This panel carries a crane's main switch and closes the window behind it, 64 x 66 mm in a flat steel frame of 82 x 100 mm, against splashing water and live terminals. Centred on the window, it is held by M4 screws at 66 x 80 mm and takes the switch's 67 mm square front plate, its shaft in a 12 mm hole and its four M4 screws on a 30 mm square; behind it lie a foam seal of 72 x 74 mm, 3 mm thick, and a cable bracket 48 mm wide, 2.66 mm thick, from 28.7 mm below the centre to 22 mm above. A hand turns the switch with about 1 N m, and 300 panels are needed a year, too few for a mould.

A panel next to live terminals should insulate, and there is no mould to pay for. So I mill it from 10 mm phenolic laminate, which is stiff and holds its shape in the damp.

The outline is 78 x 92 mm and stays inside the frame's edge all round. On the back, a recess 2 mm deep takes the foam. When the cover's rim meets the frame, the 3 mm foam is squeezed by a third, whatever the force on the screws.

A second, deeper pocket of 54 x 62 mm takes the cable bracket flush, so the switch's body clamps it flat against the panel. This leaves 5.3 mm of laminate under the switch, enough for a turning force of 1 N m. All eight screw holes are 4.5 mm. The outer four lie just beyond the seal, so water that follows a screw stays outside it.

The part in OpenSCAD (millimetres):

```openscad
// Switch cover.

$fn = 96;

WINDOW_W = 64;
WINDOW_H = 66;
WINDOW_R = 7;
COVER_W = 78;
COVER_H = 92;
COVER_T = 10;
COVER_R = 5;
GASKET_W = 4;
GASKET_OUTLINE = [WINDOW_W + 2 * GASKET_W, WINDOW_H + 2 * GASKET_W, WINDOW_R + GASKET_W];
GASKET_SEAT = 2;  // recess in the cover: with its rim on the frame the foam is squeezed by a third
COVER_SCREWS = [66, 80];  // apart: across, upward
COVER_HOLE = 4.5;  // ISO 273, medium
CARRIER_T = 2.66;
CARRIER_SEAT = [54, 62, 4];  // in the cover: wide, high, corner
ISOLATOR_FIXING = 30;
ISOLATOR_HOLE = 12;

eps = 0.01;

// size: wide, high, corner
module rounded_rectangle(size) {
    offset(r = size[2])
        square([size[0] - 2 * size[2], size[1] - 2 * size[2]], center = true);
}

module seat(size, depth) {
    translate([0, 0, -eps])
        linear_extrude(depth + eps)
            rounded_rectangle(size);
}

module hole(d) {
    translate([0, 0, -eps])
        cylinder(d = d, h = COVER_T + 2 * eps);
}

module cover() {
    difference() {
        linear_extrude(COVER_T)
            rounded_rectangle([COVER_W, COVER_H, COVER_R]);
        seat(GASKET_OUTLINE, GASKET_SEAT);
        seat(CARRIER_SEAT, GASKET_SEAT + CARRIER_T);
        hole(ISOLATOR_HOLE);
        for (pattern = [COVER_SCREWS, [ISOLATOR_FIXING, ISOLATOR_FIXING]])
            for (x = [-1, 1], y = [-1, 1])
                translate([x * pattern[0] / 2, y * pattern[1] / 2, 0])
                    hole(COVER_HOLE);
    }
}

cover();
```
